The lid closes over the seat of a wall-hung shower toilet and must lift off for cleaning without tools. Heights count from the bowl's rim, y from its back edge, negative forwards.

- Bowl: D-shaped, 378 mm wide, projecting 607 mm; the lid follows its outline, at most 5 mm proud of it.
- Housing behind: 306 mm wide back from y −179, full width from y −94. Its top is level with the lid's, 58 mm high at the wall and falling forwards on a 7,800 mm radius.
- Seat: 368 mm wide, projecting 604 mm, top at z 26. Rubber buffers 5 mm high rest on it; their stems, 5.4 mm long, press into 8 mm holes. Two arms, from x ±166 to ±183, rise from the seat to the hinges' axis and end there in a 10 mm radius. The lid must clear them when it stands open at 104°, its ears against the housing.
- Two hinges turning about y −113, z 41. Each has a tongue 6.8 mm thick at x ±159.5, from z 42.5 to 53.5, pointing forwards. Its sprung barb catches an edge at y −167.
- Load: 200 N from a hand on the closed lid.
- Splashes and bathroom cleaners; 30,000 a year.

A hand in the middle bends the lid, so it is a deep tray rather than a flat plate. Its 3.5 mm skin turns down at the front and sides to 5 mm above the rim, which also hides the seat. A rib 2.1 mm thick stiffens the rear edge, where the housing interrupts the tray.

I choose polypropylene, injection moulded, because it withstands cleaners. The sides have 1° of draft.

Two ears reach back beside the housing to y −101. Under each lies a socket that a slide forms from behind. It is at least 0.4 mm wider than the hinge's tongue and open at its front end, where the barb catches. Lifting the barbs lets the lid slide off.

Six bosses end at z 31 and take the buffers: two near the nose, two at the sides and two at the rear. They pass the load to the seat. Near the nose the lid is so low that holes ending below the skin, like the other four, would be only 4.9 mm deep, 0.5 mm too shallow for the stems, and their buffers would stand proud. These two holes therefore run 0.4 mm into the skin. They are 5.6 mm deep and leave about 3 mm of skin. Strength under a lasting 200 N must still be tested.

The model, in CadQuery:

```python
"""Lid."""

from math import acos, cos, radians, sin, tan
import cadquery as cq

SIDES = (-1, 1)
DRAFT = 1
HALF, FRONT, CORNER, NOSE = 190, 610, 115, 430
FLANK, FLANK_TURN = 2500, 4.5
TOP, CROWN, EDGE = 58, 7800, 2
CHEEK = 153
HUMP = -179
EAR = -101
GAP = 5
LID_WALL = 3.5
HINGE_Y, HINGE_Z, KNUCKLE = -113, 41, 10
ARM_X = (166, 183)
LUG_X = 159.5
LUG_W = 6.8
SOCKET_L, SOCKET_Z = 54, (1.5, 12.5)
SEAT_TOP = 26
BUFFERS = [(s * x, y) for x, y in ((129, -534), (155, -353), (144, -208)) for s in SIDES]  # the seat's own buffers; the lid shares the first two places
LID_BUFFERS = [*BUFFERS[:2], *[(s * x, y) for x, y in ((134, -356), (64, -203)) for s in SIDES]]
BUFFER_STEM = 8
BUFFER_HOLE = 5.6  # least depth, for stems 5.4 long


def outline(z, back=0, inset=0):
    """The D-shaped plan of bowl, lid and seat: straight sides, flanks, corners and nose."""
    half, front, corner, nose, flank = (v - inset for v in (HALF, FRONT, CORNER, NOSE, FLANK))
    a = radians(FLANK_TURN)
    b = acos((half - flank * (1 - cos(a)) - corner * cos(a)) / (nose - corner))
    m = (a + b) / 2
    tip_x, tip_y = nose * cos(b), nose * (1 - sin(b)) - front
    bend_x, bend_y = tip_x + (cos(a) - cos(b)) * corner, tip_y + (sin(b) - sin(a)) * corner
    side_y = bend_y + flank * sin(a)
    # points halfway along the flank and the corner
    flank_x, flank_y = half - flank * (1 - cos(a / 2)), side_y - flank * sin(a / 2)
    corner_x, corner_y = tip_x + (cos(m) - cos(b)) * corner, tip_y + (sin(b) - sin(m)) * corner
    return (
        cq.Workplane("XY", origin=(0, 0, z))
        .moveTo(half, back)
        .lineTo(half, side_y)
        .threePointArc((flank_x, flank_y), (bend_x, bend_y))
        .threePointArc((corner_x, corner_y), (tip_x, tip_y))
        .threePointArc((0, -front), (-tip_x, tip_y))
        .threePointArc((-corner_x, corner_y), (-bend_x, bend_y))
        .threePointArc((-flank_x, flank_y), (-half, side_y))
        .lineTo(-half, back)
        .close()
        .val()
    )


def drafted(z0, z1, back=0, inset=0):
    """The outline drawn from z0 to z1, narrowing by the draft on the way."""
    slim = (z1 - z0) * tan(radians(DRAFT))
    wires = [outline(z0, back, inset), outline(z1, back - slim, inset + slim)]
    return cq.Workplane(obj=cq.Solid.makeLoft(wires, True))


def tile(x, y, w, h, z0, z1, taper=DRAFT, plane="XY"):
    """A rectangle drawn from z0 to z1, narrowing by the taper on the way."""
    slim = 2 * abs(z1 - z0) * tan(radians(taper))
    return (
        cq.Workplane(plane)
        .workplane(offset=z0)
        .center(x, y)
        .rect(w, h)
        .workplane(offset=z1 - z0)
        .rect(w - slim, h - slim)
        .loft(ruled=True)
    )


def patch(x0, x1, y0, y1, z0, z1, taper=DRAFT):
    return tile((x0 + x1) / 2, (y0 + y1) / 2, abs(x1 - x0), abs(y1 - y0), z0, z1, taper)


def peg(d, x, y, z0, z1, taper):
    height = abs(z1 - z0)
    direction = cq.Vector(0, 0, 1 if z1 > z0 else -1)
    cone = cq.Solid.makeCone(d / 2, d / 2 - height * tan(radians(taper)), height, cq.Vector(x, y, z0), direction)
    return cq.Workplane(obj=cone)


def across(*profile, half=HALF):
    """A profile of (y, z) across the product."""
    return cq.Workplane("YZ", origin=(-half, 0, 0)).polyline(profile).close().extrude(2 * half)


def crown(y):
    return TOP - y * y / CROWN / 2


def notch(z0, z1):
    """The gap between the ears, widening by the draft from z0 to z1."""
    slim = (z1 - z0) * tan(radians(DRAFT))
    cheeks = (
        cq.Workplane("XZ")
        .polyline([(-CHEEK, z0), (CHEEK, z0), (CHEEK + slim, z1), (-CHEEK - slim, z1)])
        .close()
        .extrude(10 - HUMP)
    )
    return cheeks.intersect(across((0, z0), (HUMP, z0), (HUMP - slim, z1), (0, z1)))


def hood(body, drop=0, edge=EDGE):
    """A body cut off at the crown that cover and lid share, or at `drop` below it."""
    a, b = 10, -FRONT - 10
    below = (
        cq.Workplane("YZ", origin=(-HALF - 1, 0, 0))
        .moveTo(a, crown(a) - drop)
        .bezier(
            [((a + b) / 2, TOP - drop - a * b / CROWN / 2), (b, crown(b) - drop)],
            includeCurrent=True,
        )
        .lineTo(b, -10)
        .lineTo(a, -10)
        .close()
        .extrude(2 * HALF + 2)
    )
    return body.intersect(below).faces(">Z").edges().fillet(edge)


def lid_socket(s):
    """The lid slides off its two hinges for cleaning"""
    low, high = (HINGE_Z + z for z in SOCKET_Z)
    return tile(s * LUG_X, (low + high) / 2, LUG_W + 0.4, high - low, SOCKET_L - HINGE_Y, -EAR - 1, -0.5, "XZ")


under = crown(EAR) - LID_WALL - 0.2
lid = hood(drafted(GAP, TOP + 2, back=EAR).cut(notch(GAP, TOP + 2)))
lid = lid.cut(hood(drafted(GAP, TOP + 2, inset=LID_WALL), LID_WALL, 1))
for s in SIDES:
    lid = lid.union(
        patch(
            s * (LUG_X - 5.5), s * (LUG_X + 5.5),
            HINGE_Y - KNUCKLE - 0.2, HINGE_Y - SOCKET_L + 0.1,
            crown(HUMP) - 1.8, HINGE_Z - 0.7, 0.5,
        )
    )
for s in SIDES:
    lid = lid.cut(lid_socket(s))
lid = lid.cut(across((EAR - 9, under), (EAR, under), (EAR, under + 1.4), half=ARM_X[1] + 1))  # the open ears clear the seat's arms
lid = lid.union(patch(2.5 - HALF, HALF - 2.5, HUMP - 4, HUMP - 6.1, crown(HUMP) - 2, SEAT_TOP + GAP, 0.5))  # stiffens the rear edge
for x, y in LID_BUFFERS:
    lid = lid.union(peg(BUFFER_STEM + 4.2, x, y, crown(y) - 2, SEAT_TOP + GAP, 0.5))
    end = max(crown(y) - LID_WALL - 0.3, SEAT_TOP + GAP + BUFFER_HOLE)  # near the nose the holes run into the skin
    lid = lid.cut(peg(BUFFER_STEM, x, y, SEAT_TOP + GAP, end, 0.5))

result = lid
```
